This gear links two levels of a gauge drive, reducing 3:1 from below and driving an idler above, which leads to a 48-tooth output wheel that must turn three times slower again. It runs on a 0.8 mm fixed pin standing 3.4 mm above a boss with its top at z = 0. Below, a 13-tooth pinion (module 0.25, 20 degrees, shift +0.2) is 6.55 mm away at z = -0.3 to 1.2, on a wheel whose top is at z = -0.3. Above, the idler has 40 teeth (module 0.25, 14.5 degrees, shift +0.15), 7.09 mm away at z = 1.8 to 2.6, with 0.58 N on the tooth. A stop lies at z = 2.85, temperatures reach 105 °C, and each year takes 300,000.

Three to one from 13 teeth gives a 39-tooth wheel, and three to one into 48 gives a 16-tooth pinion. An idler doesn't change the ratio.

The wheel is 0.9 mm thick and starts level with the boss, so it passes 0.3 mm over the wheel beneath. The pinion is 1.7 mm tall, because it has to bridge the gap up to the idler's level and then cover its whole face.

The two rims have different flanks. The wheel takes 20 degrees from its driver. The pinion takes 14.5 from the idler, where growth in heat uses up less backlash.

Acetal is moulded in one piece, with a 0.82 mm bore through the full 2.6 mm of height, which limits tilt. The gate is in a 0.2 mm well under the wheel, so its pip can't touch what passes below. The bore has a 0.3 mm lead-in, since the gear is dropped on its pin from above.

The model, in CadQuery:

```python
"""Third gear."""

from math import acos, atan2, cos, degrees, pi, radians, sin, tan
import cadquery as cq

PIN_RUN = 0.02
WHEEL_GAP = 0.3
LEAD_IN = 0.3
MARK_DEPTH, GATE_DEPTH = 0.08, 0.2  # ejector marks, and the wells that hide the gates' pips
TOOTH_DEPTH, ROOT_ROUND = 2.5, 0.25  # in modules
# module, count, shift, addendum, thinning, pressure angle
THIRD_WHEEL = (0.25, 39, 0, 1.0, 0.18, 20)
THIRD_PINION = (0.25, 16, 0.25, 1.0, 0.05, 14.5)
SECOND_STEP = 3.5
MIDDLE_Z = SECOND_STEP + WHEEL_GAP  # this wheel's underside, which is z = 0 in the model; these heights count from the underside of the drive's base
THIRD_STEP = 4.7
UPPER_TOP = 6.4
THIRD_MARKS = (0.6, 2.7, 1)
GATE_WELL = (1.0, 1.95, 1)  # the gate's well under the wheel; like the ejector mark above: diameter, distance from the axis, count
LONG_PIN_D = 0.8


def polar(length, angle):
    return (length * cos(radians(angle)), length * sin(radians(angle)))


def toothed(teeth, z=0):
    """An involute outline at height z, with one tooth on +x."""
    m, count, shift, addendum, thinning, pressure_angle = teeth
    angle, step = radians(pressure_angle), 360 / count
    pitch_r = m * count / 2
    base_r, tip_r = pitch_r * cos(angle), pitch_r + m * (shift + addendum)
    root_r = tip_r - m * TOOTH_DEPTH
    at_base = (pi / 2 + 2 * shift * tan(angle) - thinning) / count + tan(angle) - angle
    foot_r = root_r + m * ROOT_ROUND
    first, last = (tan(acos(base_r / r)) for r in (max(base_r, foot_r), tip_r))
    rolls = [first + (last - first) * f for f in (0, 0.4, 0.62, 0.82, 1)]
    flank = [(base_r * (1 + t * t) ** 0.5, degrees(at_base - t + atan2(t, 1))) for t in rolls]
    foot_angle = flank[0][1]

    outline = cq.Workplane("XY", origin=(0, 0, z)).moveTo(*polar(foot_r, -foot_angle))
    for k in range(count):
        turn = k * step
        up = [polar(r, turn - a) for r, a in flank]
        down = [polar(r, turn + a) for r, a in reversed(flank)]
        if foot_r < base_r:
            outline = outline.lineTo(*up[0])
        outline = (
            outline.threePointArc(up[1], up[2])
            .threePointArc(up[3], up[4])
            .lineTo(*down[0])
            .threePointArc(down[1], down[2])
            .threePointArc(down[3], down[4])
        )
        if foot_r < base_r:
            outline = outline.lineTo(*polar(foot_r, turn + foot_angle))
        outline = outline.threePointArc(
            polar(root_r, turn + step / 2), polar(foot_r, turn + step - foot_angle)
        )
    return outline.close()


def marks(sizes, z):
    """The round gate or ejector marks on a gear's face."""
    d, radius, count = sizes
    return cq.Workplane("XY", origin=(0, 0, z)).polarArray(radius, 0, 360, count).circle(d / 2)


def bore(d, height, mouth=LEAD_IN):
    """A bore that runs up from z = 0, with a lead-in at its mouth."""
    return (
        cq.Workplane("XZ")
        .polyline([(0, 0), (d / 2 + mouth, 0), (d / 2, mouth), (d / 2, height), (0, height)])
        .close()
        .revolve(360, (0, 0), (0, 1))
    )


foot, step, top = MIDDLE_Z, THIRD_STEP, UPPER_TOP

result = (
    toothed(THIRD_WHEEL)
    .extrude(step - foot)
    .union(toothed(THIRD_PINION, step - foot).extrude(top - step))
    .cut(marks(THIRD_MARKS, step - foot).extrude(-MARK_DEPTH))
    .cut(marks(GATE_WELL, 0).extrude(GATE_DEPTH))
    .cut(bore(LONG_PIN_D + PIN_RUN, top - foot))
)
```
